We need a seal for the battery cover of a bath toy: IP67, soapy water up to 40 °C, and good for many openings by parents who won't grease or align anything. It must stay on the body when the cover comes off.

It sits round a lip with a D-shaped outline. Measured from the cells' axis, the lip's outside is a half circle of radius 6.95 in front and a straight side 8.3 behind, 13.9 wide, with corners of 4.9. An outer wall follows 1.3 mm outside the lip. Seat and closed cover are 1.5 mm apart, and the lip fills 1.1 of that. One small M2 screw and a tab do the closing, so the seal must be soft. Yearly need: 500,000.

A soft ring squeezed between two flat faces suits a light screw. I choose silicone of 30 Shore A, which stands soap and warm water and keeps its spring.

The ring is 2 mm high and is squeezed to 1.5, a quarter. It is 0.85 wide with its edges rounded by 0.3, which makes a section of 1.62 mm² in a gland of 1.95, or 83%. Rubber hardly compresses, so a ring that filled the gland would hold the cover open.

Its inside is 0.1 mm smaller all round than the lip. It is stretched on and stays there when the fish lies open. It is pressed in a mould that parts at half height, so the flash lies on the sides and not on the two sealing faces.

The model, in OpenSCAD:

```openscad
// Gasket. A ring that is stretched over the well's lip and stands in its gland, walled on both sides.

$fn = 96;

stretch = 0.1;  // a side, where a rubber piece is pushed in or pulled on
well_bore = 12.1;
corner_r = 4;
channel_r = 7.4;
lip_w = 0.9;
gasket_w = 0.85;  // squeezed by a quarter, it fills 83% of its gland
gasket_t = 2;
edge_r = 0.3;

step = 360 / $fn;
front = well_bore / 2;

// A D about the well's axis that takes in the cells' bore and the plus contact's bay.
// Each entry is an arc's centre, its radius and the direction to a point on it.
well_plan = [
    for (a = [-90 : step : 0]) [channel_r - corner_r, corner_r - front, corner_r, a],
    for (a = [0 : step : 90]) [channel_r - corner_r, front - corner_r, corner_r, a],
    for (a = [90 : step : 270]) [0, 0, front, a]
];

// The ring's rounded section: distance out from the plan, and height.
inside = lip_w - stretch;
outside = inside + gasket_w;
section = [
    for (c = [
        [outside - edge_r, edge_r, -90],
        [outside - edge_r, gasket_t - edge_r, 0],
        [inside + edge_r, gasket_t - edge_r, 90],
        [inside + edge_r, edge_r, 180]
    ])
        for (a = [0 : step : 90])
            [c[0] + edge_r * cos(c[2] + a), c[1] + edge_r * sin(c[2] + a)]
];

// Carries a section around a closed plan, grown outward by the section's x.
module sweep(plan, section) {
    m = len(plan);
    n = len(section);
    points = [
        for (p = plan, s = section)
            [p[0] + (p[2] + s[0]) * cos(p[3]), p[1] + (p[2] + s[0]) * sin(p[3]), s[1]]
    ];
    faces = [
        for (i = [0 : m - 1], j = [0 : n - 1])
            let (
                i2 = (i + 1) % m,
                j2 = (j + 1) % n,
                a = i * n + j,
                b = i * n + j2,
                c = i2 * n + j2,
                d = i2 * n + j
            )
            each [[a, b, c], [a, c, d]]
    ];
    polyhedron(points, faces, convexity = 4);
}

sweep(well_plan, section);
```
